Two acetal shaft ends in a small robot's gearbox must turn as one, and this piece joins them through the middle of a gear that spins freely on it. The ends have square sockets of 1.98 mm with 0.2 mm corner radii, each 8.3 mm deep, with 6.75 mm between their mouths, and the free gear has a 2.8 mm bore. It passes 0.078 N m at stall and 60 N mm of bending from the wheel's load and drive, runs in grease, is pushed in without glue, and is needed 40,000 times a year.

Torque and bending meet in a section small enough for a 1.98 mm socket, so the piece has to be steel. Low-carbon cold-heading wire suits the shape: the middle stays round at 2.6 mm, and both ends are formed to 2 mm squares without cutting. Nickel plating protects it.

The round part is 6.75 mm long, the distance between the sockets, and gives the free gear 0.2 mm of play. Each square is 8 mm long, which leaves 0.3 mm at the bottom of its socket. The squares are 0.02 mm over the sockets, a light press that hardly strains the acetal. Their corners are held to the 2.6 mm round, so they pass the sockets' corner radii. Tapered tips start them straight.

The squares are the weakest section. Torsion gives 78 / (0.208 x 2³) = 47 MPa. Bending is worst when the turning square stands on its corners, 1.3 mm from the middle: with a second moment of 1.285 mm⁴ it gives 60 x 1.3 / 1.285 = 61 MPa. Both are low for this steel.

The part in OpenSCAD (millimetres):

```openscad
// Spindle.

$fn = 96;

eps = 0.01;

LEAD_IN = 0.3;
SPINDLE_D = 2.6;
SQUARE_AF = 2;
SQUARE_L = 8;
END_PLAY = 0.15;
SECOND_Z = -1.2;
OUTPUT_Z = 5.4;
SLEEVE_Z = SECOND_Z - END_PLAY;

low = SLEEVE_Z - SQUARE_L;
high = OUTPUT_Z + SQUARE_L;

// The turned blank, with a lead-in at each end.
module blank() {
    rotate_extrude()
        polygon([
            [0, low],
            [SQUARE_AF / 2 - 0.1, low],
            [SPINDLE_D / 2, low + 2 * LEAD_IN],
            [SPINDLE_D / 2, high - 2 * LEAD_IN],
            [SQUARE_AF / 2 - 0.1, high],
            [0, high]
        ]);
}

intersection() {
    blank();
    union() {
        // The middle keeps the blank's full diameter.
        translate([0, 0, SLEEVE_Z])
            cylinder(d = SPINDLE_D + 1, h = OUTPUT_Z - SLEEVE_Z);
        // The square runs out through both ends.
        translate([-SQUARE_AF / 2, -SQUARE_AF / 2, low - eps])
            cube([SQUARE_AF, SQUARE_AF, high - low + 2 * eps]);
    }
}
```
